- Folding arm of a small quadcopter; carries a motor, lights and a leg.
- Datum: hinge axis, x outward, z = 0 on the fork's floor. Seen from above it folds 130° clockwise, toward -y.
- Fork: gap 10.25 high; 2.54 mm pin; a wall at x = -6.2, on the +y side, stops the open arm.
- Wave washer 12 x 9 above the root: gives 12 N in 0.57 mm of height.
- Spring finger, 7.6 high, nose at (-7.9, 4.5), 8 N at 0.3 mm of bend: must hold the open arm to 0.56 N m, yet let it open with 4 N at the motor.
- Motor: axis x = 50.7, base at z = 12.1, two M2 screws at ±(3.2, -3.2) from it.
- Light ring round the motor: 22.2 mm.
- Leg part below, at z = 0.3: screws at x = 16.5 and 36.2 (1.7 mm) and 64.5 (1.4 mm).
- Six wires run inside.
- Load at x = 54.7, z = -47.5: 22 N up or 10 N sideways.
- 120,000 a year.

The leg part closes the underside, so the arm can be an open channel. It draws straight off a core, the wires are laid in from below, and the two screwed together make a box. ABS takes the landing knocks, and injection moulding forms hinge, beam and pod in one piece.

The roof is 1.0 mm and the beam's sides 1.2 mm. The root has 1.6 mm because finger and pin load it. Two ribs tie the roof to the higher, 1.2 mm motor deck, where the beam would otherwise end in a step.

A cam on the root does the holding. The finger climbs a long ramp as the arm opens, then drops behind a 73° flank 0.6 mm high. The long ramp keeps the opening force low.

The hub's bore is 2.64 mm at its narrowest, 0.1 mm over the pin. The washer sits in a recess round a raised land, which meets the lug before the washer is flattened.

The pod is 25.8 mm across, to hold the light ring in a 22.4 mm seat.

CAD program (CadQuery, mm):

```python
"""Arm B. Heights are from the ground under the open quadcopter: the fork's floor, the brief's z = 0, is at z = 50.7 here.
The functions draw the arm's mirror image; the last line turns it to the brief's y."""

import math
import cadquery as cq

THIN = 1.0
FINE_DRAFT = 0.6
BOSS_D = 3.8
PILOT_D = 1.3
SMALL_PILOT_D = 1.1
ARM_LENGTH = 50.7
FORK_Z = (50.7, 60.95)
WASHER, WASHER_SEAT_Z = (12.0, 9.0, 0.5), 60.38
HUB_BORE, HUB_STRAIGHT, HUB_LEAD_IN, HUB_RIB_Z, RIM_FOOT = 2.64, 2.5, 0.4, 55.6, (8.2, 9.2)
CAM_ANGLE, CAM_RAMP, CAM_RISE, CAM_FLANK, CAM_CREST = 210, 168, 0.6, 73, 3
ARM_R, ARM_TAPER, ARM_Z, ARM_TOP, ARM_BEVEL, ARM_BUTT = 9.4, 2.0, 51.0, 60.6, 1.2, 6.2
ARM_WALL = 1.2
ROOT_WALL = 1.6
HUB_D = 5.0
COVER_SCREWS = (16.5, 36.2)
SLOT_START, SLOT_PITCH, SLOT_SIZE, SLOT_INSET = 21.0, 6.0, (3.4, 1.0), 3.0
POD_D, POD_TOP, POD_BEVEL = 25.8, 67.3, (1.0, 2.2)
DECK_Z, DECK_T, DECK_HOLE_D, DECK_SLOT = 62.8, 1.2, 3.6, ((-5.3, 1.7), (-7.5, 2.7), (-10.4, 2.7))
POD_RIBS = ((30.0, 44.5), 3.8, 57.6)
LUG_AT = 13.8
LUG_POST = 3.0
LUG_POST_TOP = 56.5
RING_D = 22.2
MOUNT_PCD = 9.0
SIDES = (1, -1)
sin, cos, tan = (lambda a, f=f: f(math.radians(a)) for f in (math.sin, math.cos, math.tan))


def level(z):
    return cq.Workplane("XY", origin=(0, 0, z))


def rect(x0, x1, y0, y1, z):
    return level(z).moveTo((x0 + x1) / 2, (y0 + y1) / 2).rect(x1 - x0, y1 - y0)


def post(at, d, start, end, draft=0):
    """A round boss or hole of diameter d at its start, narrowing by its draft."""
    h, base, way = abs(end - start), cq.Vector(*at, start), cq.Vector(0, 0, end - start)
    if draft:
        solid = cq.Solid.makeCone(d / 2, d / 2 - h * tan(draft), h, base, way)
    else:
        solid = cq.Solid.makeCylinder(d / 2, h, base, way)
    return cq.Workplane(obj=solid)


def turned(profile, at=(0, 0)):
    """A profile of (radius, height) revolved about z."""
    return cq.Workplane("XZ", origin=(*at, 0)).polyline(profile).close().revolve(360, (0, 0, 0), (0, 1, 0))


def flank(r, taper, u):
    """Half width at u of a link that tapers outward from its round end."""
    return r / cos(taper) - u * tan(taper)


POD = (ARM_LENGTH, 0)
LUG = (ARM_LENGTH + LUG_AT, 0)
MOTOR_SCREWS = [(ARM_LENGTH + s * MOUNT_PCD / 2 * cos(45), s * MOUNT_PCD / 2 * sin(45)) for s in SIDES]


def arm_plan(z, less=0.0):
    r = ARM_R - less
    x, y, end = r * sin(ARM_TAPER), r * cos(ARM_TAPER), flank(r, ARM_TAPER, ARM_LENGTH)
    return (
        level(z)
        .moveTo(x, y)
        .threePointArc((-r, 0), (x, -y))
        .lineTo(ARM_LENGTH, -end)
        .lineTo(ARM_LENGTH, end)
        .close()
    )


def arm_room():
    """The channel and the pod, open below."""
    beam = [(u, side * flank(ARM_R - ARM_WALL, ARM_TAPER, u)) for u, side in ((2, -1), (ARM_LENGTH, -1), (ARM_LENGTH, 1), (2, 1))]
    roof, low = ARM_TOP - THIN, ARM_Z - 1
    return (
        level(low).polyline(beam).close().extrude(roof - 0.8 - low, taper=FINE_DRAFT)
        .union(level(roof - 1).polyline([(u, v - math.copysign(0.8, v)) for u, v in beam]).close().extrude(1))
        .union(post((0, 0), 2 * (ARM_R - ROOT_WALL), low, roof - 0.05, FINE_DRAFT))
        .union(post(POD, POD_D - 2 * THIN, low, DECK_Z - DECK_T, FINE_DRAFT))
    )


def fold_cam():
    """On the hidden side of the arm's root: a long ramp, a crest and a steep flank."""
    polar = lambda r, angle: (r * cos(angle), r * sin(angle))
    lip, top, sunk = CAM_ANGLE - math.degrees(CAM_RISE / tan(CAM_FLANK) / ARM_R), ARM_R + CAM_RISE, ARM_R - 0.3
    return (
        level(ARM_Z)
        .moveTo(*polar(ARM_R - 0.15, CAM_RAMP))
        .threePointArc(polar(ARM_R + CAM_RISE / 2, (CAM_RAMP + lip - CAM_CREST) / 2), polar(top, lip - CAM_CREST))
        .lineTo(*polar(top, lip))
        .lineTo(*polar(sunk, CAM_ANGLE + (CAM_ANGLE - lip) * (ARM_R - sunk) / CAM_RISE))
        .lineTo(0, 0)
        .close()
        .extrude(ARM_TOP - ARM_BEVEL - 0.1 - ARM_Z, taper=FINE_DRAFT)
    )


def arm_butt():
    """The square corner at the arm's root, in line with its straight side."""
    bevel_z = ARM_TOP - ARM_BEVEL - 0.09
    inset = (bevel_z - ARM_Z) * tan(FINE_DRAFT) / (1 - tan(FINE_DRAFT))
    section = [
        (-4, ARM_Z),
        (-ARM_R, ARM_Z),
        (-ARM_R + inset, bevel_z + inset),
        (-ARM_R + ARM_TOP - bevel_z, ARM_TOP),
        (-4, ARM_TOP),
    ]
    end = [(-ARM_BUTT, ARM_Z), (1, ARM_Z), (1, ARM_TOP), (-ARM_BUTT + (ARM_TOP - ARM_Z) * tan(FINE_DRAFT), ARM_TOP)]
    return (
        cq.Workplane("YZ").polyline(section).close().extrude(15, both=True)
        .rotate((0, 0, 0), (0, 0, 1), ARM_TAPER)
        .intersect(cq.Workplane("XZ").polyline(end).close().extrude(15))
    )


def make_arm_a():
    knee, pod_knee = ARM_TOP - ARM_BEVEL, POD_TOP - POD_BEVEL[1]
    pod_r = POD_D / 2 - (pod_knee - ARM_Z) * tan(FINE_DRAFT)
    lug_plan = cq.Sketch().rect(2.5 + LUG_POST / 2, LUG_POST).vertices().fillet(0.5)
    arm = (
        arm_plan(ARM_Z).extrude(knee - ARM_Z, taper=FINE_DRAFT)
        .union(arm_plan(knee, (knee - ARM_Z) * tan(FINE_DRAFT)).extrude(ARM_BEVEL, taper=45))
        .union(arm_butt())
        .union(turned([(0, ARM_Z), (POD_D / 2, ARM_Z), (pod_r, pod_knee), (pod_r - POD_BEVEL[0], POD_TOP), (0, POD_TOP)], POD))
        .union(
            cq.Workplane("XY", origin=(LUG[0] + (LUG_POST / 2 - 2.5) / 2, 0, ARM_Z))
            .placeSketch(lug_plan)
            .extrude(LUG_POST_TOP - ARM_Z, taper=2)
        )
        .union(fold_cam())
        .cut(arm_room())
    )

    # two ribs tie the beam's roof to the motor deck
    (u0, u1), v, foot = POD_RIBS
    outside_pod = rect(u0 - 1, u1, -ARM_R, ARM_R, ARM_TOP - 0.5).extrude(POD_TOP - ARM_TOP + 0.5).cut(post(POD, POD_D - THIN, ARM_Z, POD_TOP))
    for s in SIDES:
        rib = rect(u0, u1, s * v - 0.6, s * v + 0.6, DECK_Z - 0.5).extrude(foot - DECK_Z + 0.5, taper=FINE_DRAFT)
        arm = arm.union(rib.cut(outside_pod))

    # the hub and its three ribs. A wave washer round the land on top presses hub and rim down on the lower lug; the land keeps it from being flattened
    (washer_d, washer_bore, _), (foot_in, foot_out) = WASHER, RIM_FOOT
    land, rim_z = FORK_Z[1] - washer_bore / 2 * tan(FINE_DRAFT) - 0.05, FORK_Z[0] + foot_out * tan(FINE_DRAFT)
    waist = land - HUB_LEAD_IN - HUB_STRAIGHT
    rim = (
        turned([(foot_in, ARM_Z), (foot_in + 0.15, rim_z), (foot_out - 0.15, rim_z), (foot_out, ARM_Z)])
        .cut(rect(1, 20, -20, 20, ARM_Z - 2).extrude(4))
    )
    rib_z = ARM_TOP - 0.7
    arm = (
        arm
        .union(post((0, 0), HUB_D + 0.2, ARM_TOP - 0.5, FORK_Z[0] + 0.03, FINE_DRAFT))
        .union(post((0, 0), washer_d + 2, ARM_TOP - 0.5, WASHER_SEAT_Z - THIN))
        .cut(post((0, 0), washer_d + 0.4, ARM_TOP + 1, WASHER_SEAT_Z))
        .union(post((0, 0), washer_bore - 0.2, WASHER_SEAT_Z, land))
        .union(rim)
        .union(rect(1 - ARM_R, COVER_SCREWS[0], -0.55, 0.55, rib_z).extrude(HUB_RIB_Z - rib_z, taper=FINE_DRAFT))
        .union(rect(-0.55, 0.55, 1 - ARM_R, 0, rib_z).extrude(HUB_RIB_Z - rib_z, taper=FINE_DRAFT))
        .cut(turned([
            (0, FORK_Z[0]),
            (HUB_BORE / 2 + (waist - FORK_Z[0]) * tan(FINE_DRAFT), FORK_Z[0]),
            (HUB_BORE / 2, waist),
            (HUB_BORE / 2, land - HUB_LEAD_IN),
            (HUB_BORE / 2 + HUB_LEAD_IN, land),
            (0, land),
        ]))
    )
    for u in COVER_SCREWS:
        arm = arm.union(post((u, 0), BOSS_D + 0.2, ARM_TOP - 0.5, ARM_Z + THIN, FINE_DRAFT))
    for u in COVER_SCREWS:
        arm = arm.cut(post((u, 0), PILOT_D, ARM_Z, ARM_Z + 5.4))
    arm = arm.cut(post(LUG, SMALL_PILOT_D, ARM_Z, LUG_POST_TOP - 1.2))

    # seat of the light ring, and the motor deck
    arm = (
        arm
        .cut(post(POD, RING_D + 0.2, POD_TOP + 0.5, DECK_Z, FINE_DRAFT))
        .cut(post(POD, DECK_HOLE_D, ARM_Z, POD_TOP))
        .cut(level(ARM_Z).pushPoints(MOTOR_SCREWS).circle(2.2 / 2).extrude(POD_TOP - ARM_Z))
        .cut(
            level(DECK_Z - 2)
            .polyline([(ARM_LENGTH + u, side * v) for side in SIDES for u, v in DECK_SLOT[::side]])
            .close()
            .extrude(3)
            .edges("|Z")
            .fillet(0.6)
        )
    )
    places = [SLOT_START + k * SLOT_PITCH for k in range(3)]
    slots = (
        level(ARM_TOP)
        .pushPoints([(u, s * (flank(ARM_R, ARM_TAPER, u) - SLOT_INSET)) for u in places for s in SIDES])
        .rect(*SLOT_SIZE)
        .extrude(-2 * THIN)
        .edges("|Z")
        .fillet(0.3)
    )
    return arm.cut(slots)


result = make_arm_a().mirror("XZ")
```
